Four rollers frame the opening where hose leaves a reel, and a block at each corner holds the ends of two fixed roller pins. Taking the centre of a 6.6 mm hole in the 2.66 mm steel mounting plate as datum, the pins lie square to each other, both 8 mm above the plate. They are 7.938 mm in diameter and end 5.7 mm from the datum. The rollers' bushes begin 14.5 mm from it on those two sides. A 400 N pull on the middle of a roller puts 200 N on each pin end. Hose rubs past the outside, in all weathers. With four in each reel, 6,000 are needed a year.

At 6,000 a year a die casting pays, in aluminium A380. The block is 28 mm square, which leaves 0.5 mm to each bush, and 21 mm high. Both pin holes start at the same distance, so one piece, turned by quarter turns, fits all four corners.

It is cored from the plate's side to 3.5 mm walls with 2.5° draft, and the opening is hidden once mounted. A central boss, 10 mm at its foot, is drilled and tapped M6, 15 mm deep, for one screw through the plate. The boss also stops the pins, about 0.2 mm past their ends, so they need no fixing of their own.

The pin holes are drilled 8.1 mm. The wall carries 200/(7.94 x 3.5) = 7 MPa. A 6 mm radius round the top keeps the hose from catching.

The model, in OpenSCAD:

```openscad
// Roller block. Holds a pin toward +x and one toward +y, so that one piece serves all four corners.

$fn = 96;

ROLLER_UP = 8;
BLOCK = 28;
BLOCK_H = 21;
BLOCK_R = 6;
// cored from below
BLOCK_WALL = 3.5;
BLOCK_BOSS = 10;
BLOCK_DRAFT = 2.5;
BLOCK_TAP = 15;
BLOCK_DRILL = 17.5;
PIN_HOLE = 8.1;
PIN_SHORT_OF = 5.7;

eps = 0.01;

// Points of an arc about c, from angle a to angle b.
function arc(c, r, a, b, steps = 24) =
    [for (i = [0 : steps]) let (t = a + (b - a) * i / steps) c + r * [cos(t), sin(t)]];

// A solid about z, from the (r, z) corners of its half section.
module turned(corners) {
    rotate_extrude() polygon(corners);
}

// A square block with rounded corners, narrowing upward from z = 0, its top edge filleted.
// It can reach below z = 0, along the same draft.
module drafted(side, r, height, fillet, below = 0) {
    slope = tan(BLOCK_DRAFT);
    z = height - fillet;
    centre = [r - z * slope - fillet / cos(BLOCK_DRAFT), z];
    at = side / 2 - r;
    hull()
        for (x = [-at, at], y = [-at, at])
            translate([x, y, 0])
                turned(concat(
                    [[0, -below], [r + below * slope, -below]],
                    arc(centre, fillet, BLOCK_DRAFT, 90),
                    [[0, height]]
                ));
}

// The boss in the core, flaring into the roof at z = roof.
module boss(roof, fillet) {
    slope = 0.9 / BLOCK_H;
    draft = atan(slope);
    z = roof - fillet;
    centre = [BLOCK_BOSS / 2 + z * slope + fillet / cos(draft), z];
    turned(concat(
        [[0, -1], [BLOCK_BOSS / 2 - slope, -1]],
        arc(centre, fillet, 180 - draft, 90),
        [[centre[0], BLOCK_H], [0, BLOCK_H]]
    ));
}

module core() {
    height = BLOCK_H - BLOCK_WALL;
    difference() {
        drafted(BLOCK - 2 * BLOCK_WALL, BLOCK_R + 1 - BLOCK_WALL, height, 1.2, below = eps);
        boss(height, 1.2);
    }
}

module cored_hole() {
    turned([[0, -eps], [2.3, -eps], [1.6, BLOCK_TAP - 1], [0, BLOCK_TAP - 1]]);
}

module block_casting() {
    difference() {
        drafted(BLOCK, BLOCK_R + 1, BLOCK_H, BLOCK_R);
        core();
        cored_hole();
    }
}

// What a 140 degree drill takes out, upward from z = 0.
module drilled(d, depth) {
    turned([[0, -eps], [d / 2, -eps], [d / 2, depth], [0, depth + d / 2 * 0.364]]);
}

module block() {
    difference() {
        block_casting();
        translate([0, 0, -eps]) cylinder(r = 3, h = BLOCK_TAP + eps);
        drilled(5, BLOCK_DRILL);
        // pin holes, toward +x and +y
        for (side = [[0, 90, 0], [-90, 0, 0]])
            translate([0, 0, ROLLER_UP])
                rotate(side)
                    translate([0, 0, PIN_SHORT_OF])
                        cylinder(d = PIN_HOLE, h = BLOCK);
    }
}

block();
```
